Between the spinning blade rows of a turbomolecular pump stand fixed rings of tilted vanes. The rotor is one piece, so each ring must go in from the sides. This is half of a ring for the three lowest, identical stages.

- Datum: the underside of the ring. The blades below end at -1.5 mm; those above begin at 6.5 mm. Keep about 1.5 mm off both.
- The rotor's hub is 188 mm across. Blades turn clockwise from above and are tilted about 20°, upper edge leading.
- Spacers clamp the outer edge, from 259 mm across outward. The next spacer's step has a 265 mm bore.
- A fast vent can put 0.1 bar across the ring.
- Chlorine and fluorides; 2,400 halves a year.

At 2,400 a year a die pays, and it can lance and bend all the vanes in one stroke. The half is 1 mm 5052-H32 sheet, which takes the bend, nickel-plated afterwards.

Its 26 vanes tilt 20° against the blades and stay under 5 mm high, which leaves at least 1.5 mm on both sides. The outer edge, 264.4 mm across, drops into the 265 mm step and gives the spacers 2.7 mm to grip. The inner rim clears the hub by 2 mm and ties the spokes' inner ends together. The halves meet with a 0.4 mm gap.

Spokes between the vanes carry the load outward. They are 3 mm wide and spread to 6 mm at the outer rim, where bending is greatest. At 0.1 bar each spoke carries about 4 N on a 15 mm arm, or some 60 MPa. The spoke between the split and the first vane's bend line is the weakest: it reaches only 4.2 mm at the outer rim, and sees nearly 90 MPa. 5052-H32 yields at 160 MPa or more, so that one holds too.

The model, in CadQuery:

```python
"""Lower stator half."""

from math import radians, tan
import cadquery as cq

HUB, SHEET, VANES, VANE_ANGLE = 94, 1, 26, 20
STATOR_D, STATOR_GAP, STATOR_SPLIT = 264.4, 2, 0.4
VANE_END, INNER_RIM, SLIT, VANE_BEND, VANE_K, VANE_START = 126, 5.5, 1.5, 1.6, 0.43, 2
SPOKE, SPOKE_ROOT, SPOKE_FLARE = 3, 6, 10  # a spoke widens to the outer rim, and bears 0.1 bar across its stage


def vane_layout():
    """Angles of the vanes' bend lines in a stator half, (radius, chord) along a vane's free edge, and its bend allowance."""
    pitch = (180 - VANE_START) / VANES
    spokes = (HUB + STATOR_GAP + INNER_RIM, SPOKE), (VANE_END - SPOKE_FLARE, SPOKE), (VANE_END, SPOKE_ROOT)
    edge = [(r, r * tan(radians(pitch)) - spoke) for r, spoke in spokes]
    return [VANE_START + i * pitch for i in range(VANES)], edge, radians(VANE_ANGLE) * (VANE_BEND + VANE_K * SHEET)


angles, edge, allowance = vane_layout()
(r0, chord0), _, (r1, chord1) = edge
bend_z = SHEET + VANE_BEND

blade = (
    cq.Workplane("XY")
    .polyline([(r0, 0), (r1, 0), *[(r, chord - allowance) for r, chord in edge[::-1]]])
    .close()
    .extrude(SHEET)
    .rotate((0, 0, bend_z), (1, 0, bend_z), VANE_ANGLE)
)
vane = (
    cq.Workplane("XZ")
    .moveTo(r0, 0)
    .rect(r1 - r0, SHEET, centered=False)
    .revolve(VANE_ANGLE, (0, bend_z), (1, bend_z))
    .union(blade)
)
window = (
    cq.Workplane("XY")
    .polyline([(r0 - SLIT, 0), (r1 + SLIT, 0), (r1 + SLIT, chord1), *edge[::-1], (r0 - SLIT, chord0)])
    .close()
    .extrude(SHEET)
)

half = (
    cq.Workplane("XY")
    .circle(STATOR_D / 2)
    .circle(HUB + STATOR_GAP)
    .extrude(SHEET)
    .intersect(
        cq.Workplane("XY", origin=(0, STATOR_SPLIT / 2, 0))
        .box(2 * STATOR_D, STATOR_D, SHEET, centered=(True, False, False))
    )
)
for angle in angles:
    half = half.cut(window.rotate((0, 0, 0), (0, 0, 1), angle))
    half = half.union(vane.rotate((0, 0, 0), (0, 0, 1), angle))

result = half
```
